Insulate the upright leg of an L-shaped copper bar that is pressed face to face with its neighbours in a busway.
- Bar: 65 x 4 mm, edges rounded 0.4 mm. From the elbow's centre the leg rises 435 mm, straight; the last 68 mm stays bare for a terminal.
- The elbow already wears formed shells, 0.3 mm thick on each face and 0.6 mm on the edges, where they lap, that end 65 mm up the leg.
- The level leg leaves the elbow sideways and has its own insulation, which starts 35.1 mm from the upright's centre line.
- 660 V insulation voltage; up to 90 °C in lasting use.
- Heat has to cross this layer: no more than 0.8 mm on a face, and no step where the shells begin, since the stack is pressed flat.
- 1,500 a year.

A straight leg can be rolled in sheet film, which needs no tool for the shape. Four layers of 125 µm adhesive-backed polyester come to 0.6 mm, below the 0.8 mm allowed for heat.

The sleeve has to pass the shells without a step. Its inner two turns stop against the shells' ends, 65 mm from the elbow's centre. The outer two, 0.3 mm together, run on over them to the foot of the leg. On the faces, 0.3 mm of shell and 0.3 mm of film again make 0.6 mm. On the edges, where the shells lap, the sum is 0.9 mm, but no neighbouring bar presses there.

At the foot the outer turns are slit so that the level leg can leave, and they end 35.1 mm from the centre line, where the other insulation starts. At the top the sleeve stops 68 mm below the tip.

The model, in CadQuery:

```python
"""Wrap N. A straight sleeve of sheet film on one leg; nothing is wound round the elbow. Its inner two turns butt on the
shells, and the outer two run on over them: those of the upright leg to its foot, slit for the level leg.
The origin is level with the elbow's centre, but in the middle of the whole stack of bars: this bar's middle is at x = -6.55."""

import cadquery as cq

BAR_W, BAR_T = 65, 4  # half-hard copper
EARTH_T = 2.5
EDGE_R, ELBOW_R = 0.4, 2
FILM = 0.6  # four layers of 125 um polyester with their adhesive
SHELL_T, LINER_T = 0.3, 0.25  # PEI round each elbow, and polyester between the live bars and earth
TIP_Z, TERMINAL_BARE = 500, 68
WRAPPED = BAR_T + 2 * FILM
STACK = EARTH_T + 4 * WRAPPED + 2 * LINER_T
STACK_EDGE = BAR_W / 2 + FILM
NEUTRAL_X = EARTH_T + LINER_T + (WRAPPED - STACK) / 2
HEIGHT = 130
AXIS_Z = HEIGHT / 2


def elbow(width, level=BAR_W, upright=BAR_W):
    """The corner of a bar in its own plane."""
    half, grow = width / 2, (width - BAR_W) / 2
    points = [(half, -half), (half, upright), (-half, upright), (-half, half), (-level, half), (-level, -half)]
    return (
        cq.Sketch()
        .polygon(points + points[:1])
        .vertices(cq.selectors.NearestToPointSelector((-half, half, 0)))
        .fillet(ELBOW_R - grow)
        .reset()
        .vertices(cq.selectors.NearestToPointSelector((half, -half, 0)))
        .fillet(ELBOW_R + grow)
        .reset()
    )


def bar_corner(width, thick, grow=0, level=BAR_W, upright=BAR_W):
    """The elbow with its long edges rounded, grown all round."""
    return (
        cq.Workplane("YZ", origin=(NEUTRAL_X, 0, 0))
        .placeSketch(elbow(width + 2 * grow, level, upright))
        .extrude(thick / 2 + grow, both=True)
        .faces("<X or >X")
        .edges("not(<Y or >Z)")
        .fillet(EDGE_R + grow)
    )


def bar_run(end, width, thick, grow=0):
    """A length of the upright leg, grown all round."""
    return (
        cq.Workplane("XY", origin=(NEUTRAL_X, 0, BAR_W))
        .rect(thick + 2 * grow, width + 2 * grow)
        .extrude(end - BAR_W)
        .edges("|Z")
        .fillet(EDGE_R + grow)
    )


tip = TIP_Z - AXIS_Z
shell_w = BAR_W + 2 * SHELL_T

result = (
    bar_corner(shell_w, BAR_T, FILM, level=STACK_EDGE + ELBOW_R, upright=BAR_W + FILM)
    .union(bar_run(tip - TERMINAL_BARE, BAR_W, BAR_T, FILM))
    .cut(bar_corner(shell_w, BAR_T, SHELL_T))
    .cut(bar_run(tip, BAR_W, BAR_T))
)  # z runs along the leg
```
